Loose cables lie above a bevel gear pair in a small crawler's hull and must never get into the teeth. Measure from the point where the motor shaft's line crosses the axle's. Along the axle, the gear is Ø33 from 5 to 10 mm and its hub Ø19 up to 17 mm, with a set screw that reaches 10.2 mm from the axis; the hull's wall is at 29.5 mm, and on the other side at −10 mm. Back along the motor shaft, the pinion is Ø18 from 11 to 19 mm, followed by the motor's bracket from 19 to 29 mm. The bracket's top is 17.5 mm up, with M3 threads 24 mm back, 1 and 9 mm along the axle. The cables lie from 20 mm up, and the hull ends 19.5 mm ahead; one cable comes down ahead of the hub to that end. The hull's floor is 18 mm down, and on it the bracket's foot, 5 mm high, reaches forward to 14 mm behind the axle. At the front axle, the camera's roll motor lies from −7.25 to 2.75 mm along the axle, from 1.5 mm ahead of it and up to 6 mm above and below; its lead, 1.2 mm thick, climbs to the other cables 3 to 4.5 mm behind the axle. The bore for the camera's roll unit, Ø40 and centred 11.5 mm along this axle at its height, cuts into the floor from 14 mm ahead, down to 20 mm. It is dry inside; 40 are needed a year.

The cover carries no load, but it has to follow two crossing shafts in very little space. Printing it in PA12 powder gives that shape without a mould or supports, and 40 a year would never pay for a tool.

It is a hood with walls of 1.2 mm, open below so that it drops over the mounted gears. One arch of 17.5 mm inside radius clears the large gear by 1 mm. A narrower one of 11.5 mm radius clears the set screw and follows the axle to within 0.5 mm of the hull's wall. A box beside them covers the pinion. The large arch's end wall passes the roll motor with 0.35 mm.

The outer radius of 18.7 mm leaves 0.8 mm to the hull's end and stays below the cables. The sides reach 17 mm below the axle, because the gear's teeth reach 16.5 mm down and the floor lies at 18 mm: sides of 10 mm would leave a gap of 8 mm, and a lead that sags into it could get into the teeth. The 1 mm that stays open is less than the thinnest lead, of 1.2 mm. Where the sides stand over the bracket's foot they end 12.5 mm down, 0.5 mm above it. At the front axle they also follow the roll unit's bore, 1 mm clear of it, from 14.5 mm ahead: otherwise up to 3 mm would stay open there, and the cable that comes down beside them is only 2.6 mm thick. Front and rear guards therefore differ, 20 of each a year, which needs no tool in a print. The program builds the front guard, and the rear one when GUARD_AT_FRONT is False. A rear guard would also go on at the front and leave those 3 mm open, so whoever fits them must look for the deeper end there. A flat tab lies on the bracket, and two M3 screws through Ø3.6 holes hold it, with some play for the print's tolerance.

The part in CadQuery (millimetres):

```python
"""Gear guard. The shafts' lines cross at (77.5, 11.5, 0); x points ahead, z up, and the gear lies from there toward -y."""

import cadquery as cq

CLEARANCE = {1.6: 1.8, 2: 2.4, 2.5: 2.9, 3: 3.4, 4: 4.5, 5: 5.5}
PRINT_T = 1.2
BEVEL_PINION_SHOULDER = 19
MOTOR_FACE = 29
BRACKET_T = MOTOR_FACE - BEVEL_PINION_SHOULDER
SMALL_AXLE_X = 77.5
SMALL_BAY_Y = 21.5
DRIVE_BAY_Y = 18
BRACKET_X, BRACKET_Y, BRACKET_TOP = SMALL_AXLE_X - MOTOR_FACE, (-1.5, SMALL_BAY_Y - 0.3), 17.5
GUARD_SCREWS = [(BRACKET_X + BRACKET_T / 2, y) for y in (2.5, 10.5)]  # a guard keeps the leads out of each bevel pair
GUARD_RIM_Y, GUARD_HUB_R, GUARD_PINION_X, GUARD_BOTTOM = (-0.2, 7.2), 11.5, 68, -20  # the sides start this deep, and are cut clear of what lies below
GUARD_AT_FRONT = True  # False builds the rear guard, which has no roll unit's bore below it
GUARD_FLOOR_Z, GUARD_FOOT_X, GUARD_FOOT_Z = -17, 64, -12.5  # 1 above the hull's floor, and 0.5 clear of the bracket's foot
GUARD_BORE_X, GUARD_BORE_R = 92 if GUARD_AT_FRONT else 97, 19  # from here on the sides follow the bore, 1 clear of it; a rear guard ends before


def block(x0, x1, y0, y1, z0, z1):
    return cq.Workplane("XY", origin=(x0, y0, z0)).box(x1 - x0, y1 - y0, z1 - z0, centered=False)


def guard_arch(rear, radius, y0, y1):
    """A wall that comes from behind the axle, curves over it and runs down ahead of it."""
    return (
        cq.Workplane("XZ", origin=(0, y1, 0))
        .moveTo(rear, GUARD_BOTTOM)
        .lineTo(SMALL_AXLE_X + radius, GUARD_BOTTOM)
        .lineTo(SMALL_AXLE_X + radius, 0)
        .tangentArcPoint((SMALL_AXLE_X, radius), relative=False)
        .lineTo(rear, radius)
        .close()
        .extrude(y1 - y0)
    )


(y0, y1), rear, end, side = GUARD_RIM_Y, BRACKET_X + BRACKET_T + 0.3, 0.5 - DRIVE_BAY_Y, BRACKET_Y[1] - 0.2

# what lies below the bore's curve
below_bore = block(GUARD_BORE_X, GUARD_BORE_X + 5, -SMALL_BAY_Y, SMALL_BAY_Y, -SMALL_BAY_Y, 0).cut(
    cq.Workplane("YZ", origin=(GUARD_BORE_X, 0, 0)).circle(GUARD_BORE_R).extrude(5)
)

result = (
    guard_arch(rear, BRACKET_TOP + PRINT_T, y0 - PRINT_T, y1 + PRINT_T)
    .union(guard_arch(SMALL_AXLE_X - GUARD_HUB_R - PRINT_T, GUARD_HUB_R + PRINT_T, end, y0))
    .union(block(rear, GUARD_PINION_X + PRINT_T, y0, side, GUARD_BOTTOM, BRACKET_TOP + PRINT_T))
    .union(block(BRACKET_X, rear, y0 - PRINT_T, side, BRACKET_TOP, BRACKET_TOP + PRINT_T))
    .cut(guard_arch(rear, BRACKET_TOP, y0, y1))
    .cut(guard_arch(SMALL_AXLE_X - GUARD_HUB_R, GUARD_HUB_R, end, y0))
    .cut(block(rear, GUARD_PINION_X, y0, side, GUARD_BOTTOM, BRACKET_TOP))
    .cut(block(rear, GUARD_BORE_X, end, side, GUARD_BOTTOM, GUARD_FLOOR_Z))
    .cut(block(rear, GUARD_FOOT_X, y0 - PRINT_T, side, GUARD_BOTTOM, GUARD_FOOT_Z))
    .cut(below_bore)
    .copyWorkplane(cq.Workplane("XY", origin=(0, 0, BRACKET_TOP + PRINT_T)))
    .pushPoints(GUARD_SCREWS)
    .hole(CLEARANCE[3] + 0.2, PRINT_T)
)
```
